This closes the rear of a small electronics box on an underwater vehicle that dives to 200 m, where the water presses with 2 MPa. The box's end face is 98 mm wide and 38 mm high. From its centre, the opening is a round-ended slot of 68 x 26 mm, and four M3 threads lie at ±43.5 mm across and ±13.5 mm up.

Two cable connectors pass through: M14 x 1.5 shanks 12 mm long, sealing flanges of 30 mm, and locking rings of 35 mm that are turned by hand. Inside, a sheet that carries the circuit boards hangs on two M3 screws, 11 mm apart and 2.5 mm above the centre. The boards should come out together with this piece. Forty a year, for fresh and salt water.

Thickness follows from the connectors. Their 12 mm shanks want full thread, so the lid is 13 mm of 6061-T6. Pressure hardly matters: across the 26 mm opening, 0.75 x 2 x 26² / 13² gives 6 MPa, roughly doubled beside the threaded holes.

It is milled from flat bar, sealing face first, so that the O-ring groove and the face share one set-up. The groove is 2.6 mm wide and 1.5 mm deep, and squeezes a 2 mm cord by 25%. It runs between the opening and the screws, which therefore stay outside the seal.

The connectors sit 23 mm either side of the centre, which leaves 11 mm between their locking rings. The M3 heads lie in corner notches 6 mm deep, clear of the rings. The two threads for the board sheet are blind and leave nearly 4 mm of metal to the water. Anodising and powder coat protect the outside. The two connector threads, and a circle of 32 mm round each, are masked from the powder and only anodised, as the 30 mm flanges need a smooth, hard seat to seal on.

CAD program (CadQuery, mm):

```python
"""Rear lid."""

import cadquery as cq

SIDES = (-1, 1)  # starboard, port
CLEAR = {3: 3.4, 4: 4.5, 5: 5.5, 6: 6.6}
PITCH = {3: 0.5, 4: 0.7, 5: 0.8, 6: 1}
BOX_W = 98
BOX_H = 38
LID_T = 13
LID_SEAL = (74, 32)
LID_GROOVE = (2.6, 1.5)
LID_SCREWS = [(i * 43.5, j * 13.5) for i in SIDES for j in SIDES]
LID_NOTCH_D, LID_NOTCH_H, LID_NOTCHES = 14, 6, [(i * 45.5, j * 15.5) for i in SIDES for j in SIDES]  # the screw heads lie in the lids' corners
SOCKET_Y = 23
SOCKET_THREAD = 14
SHEET_Z = -10.5
SHEET_SCREW = (5.5, 13)


def tapped(at, m, length):
    pitch = PITCH[m]
    d, depth = m - pitch, length + 2 * pitch
    return (
        cq.Workplane("XZ")
        .polyline([
            (0, 0),
            (m / 2, 0),
            (m / 2, -length),
            (d / 2, -length),
            (d / 2, -depth),
            (0, -depth - 0.3 * d),
        ])
        .close()
        .revolve(360, (0, 0), (0, 1))
        .translate(at)
    )


def lid_groove():
    outer = cq.Workplane("XY").slot2D(*(s + LID_GROOVE[0] for s in LID_SEAL)).extrude(-LID_GROOVE[1])
    inner = cq.Workplane("XY").slot2D(*(s - LID_GROOVE[0] for s in LID_SEAL)).extrude(-LID_GROOVE[1])
    return outer.cut(inner)


notches = (
    cq.Workplane("XY", origin=(0, 0, -LID_T))
    .pushPoints(LID_NOTCHES)
    .circle(LID_NOTCH_D / 2)
    .extrude(LID_NOTCH_H)
)

cover = (
    cq.Workplane("XY")
    .box(BOX_W, BOX_H, LID_T, centered=(True, True, False))
    .translate((0, 0, -LID_T))
    .edges("|Z")
    .fillet(1)
    .cut(lid_groove())
    .cut(notches)
)

cover = (
    cover.copyWorkplane(cq.Workplane("XY"))
    .pushPoints(LID_SCREWS)
    .hole(CLEAR[3])
    .copyWorkplane(cq.Workplane("XY"))
    .pushPoints([(s * SOCKET_Y, 0) for s in SIDES])
    .hole(SOCKET_THREAD)
)

for s in SIDES:
    cover = cover.cut(tapped((s * SHEET_SCREW[0], SHEET_Z + SHEET_SCREW[1], 0), 3, 7.5))

result = cover
```
